The middle of a rod reel's front needs a cover that hands can brush while the reel turns, with no screws showing. It lies on a flat, six-armed star of 2.5 mm sheet whose gaps come in to 85 mm from the axis; within 35 mm of the axis, screw heads stand up to 3.2 mm proud of the sheet, and six 4.5 mm holes on a 120 mm circle are free and can be reached from behind. The reel is used in rain and knocked against door frames, its weight counts because one person carries the trolley downstairs, and 400 covers are needed a year.

A round cover with no visible screws suits the lathe. It is turned from a sawn disc of 6061 and painted; a pressing or moulding would need a tool for 400 a year.

At 180 mm across, it overlaps the inner ends of the star's gaps by 5 mm. The rim is 9 mm thick with its outer edge rounded to 3 mm, so it doesn't catch a hand. A raised field, 148 mm across, stands 1.5 mm over it.

The back is recessed 7.5 mm over a 104 mm circle. That clears the 3.2 mm screw heads and removes π × 52² × 7.5 = 64 cm³, or 0.17 kg. A 3 mm web remains.

Six blind M4 threads, 6.6 mm deep, lie outside the recess, where the cover is 10.5 mm thick. The screws come through the sheet from behind, and the drill points stay under the face.

The model, in CadQuery:

```python
"""Hub cover."""

import math
import cadquery as cq

PITCH = {1.6: 0.35, 2: 0.4, 3: 0.5, 4: 0.7, 5: 0.8, 6: 1, 8: 1.25}


def polar(radius, degrees):
    return radius * math.cos(math.radians(degrees)), radius * math.sin(math.radians(degrees))


COVER_D, COVER_T, COVER_FIELD_D, COVER_RISE = 180, 9, 148, 1.5
COVER_RECESS_D, COVER_RECESS = 104, 7.5
COVER_SCREWS = [polar(60, a + 30) for a in range(0, 360, 60)]
COVER_TAP_DEPTH = 6.6


def tapped(thread, depth):
    """The room of a blind thread going up from z = 0, with the tap drill's hole and point beyond it."""
    core, deep = thread - PITCH[thread], depth + 1.6 * PITCH[thread]
    tip = deep + core / 2 * math.tan(math.radians(31))
    return (
        cq.Workplane("XZ")
        .polyline([(0, 0), (thread / 2, 0), (thread / 2, depth), (core / 2, depth), (core / 2, deep), (0, tip)])
        .close()
        .revolve(360, (0, 0), (0, 1))
    )


cover = (
    cq.Workplane("XZ")
    .moveTo(0, COVER_RECESS)
    .lineTo(COVER_RECESS_D / 2 - 1, COVER_RECESS)
    .tangentArcPoint((1, -1))
    .lineTo(COVER_RECESS_D / 2, 0)
    .lineTo(COVER_D / 2 - 0.5, 0)
    .lineTo(COVER_D / 2, 0.5)
    .lineTo(COVER_D / 2, COVER_T - 3)
    .tangentArcPoint((-3, 3))
    .lineTo(COVER_FIELD_D / 2 + COVER_RISE, COVER_T)
    .lineTo(COVER_FIELD_D / 2, COVER_T + COVER_RISE)
    .lineTo(0, COVER_T + COVER_RISE)
    .close()
    .revolve(360, (0, 0), (0, 1))
)

tap = tapped(4, COVER_TAP_DEPTH).val()
taps = cq.Workplane("XY").pushPoints(COVER_SCREWS).eachpoint(lambda loc: tap.moved(loc), True)

result = cover.cut(taps)
```
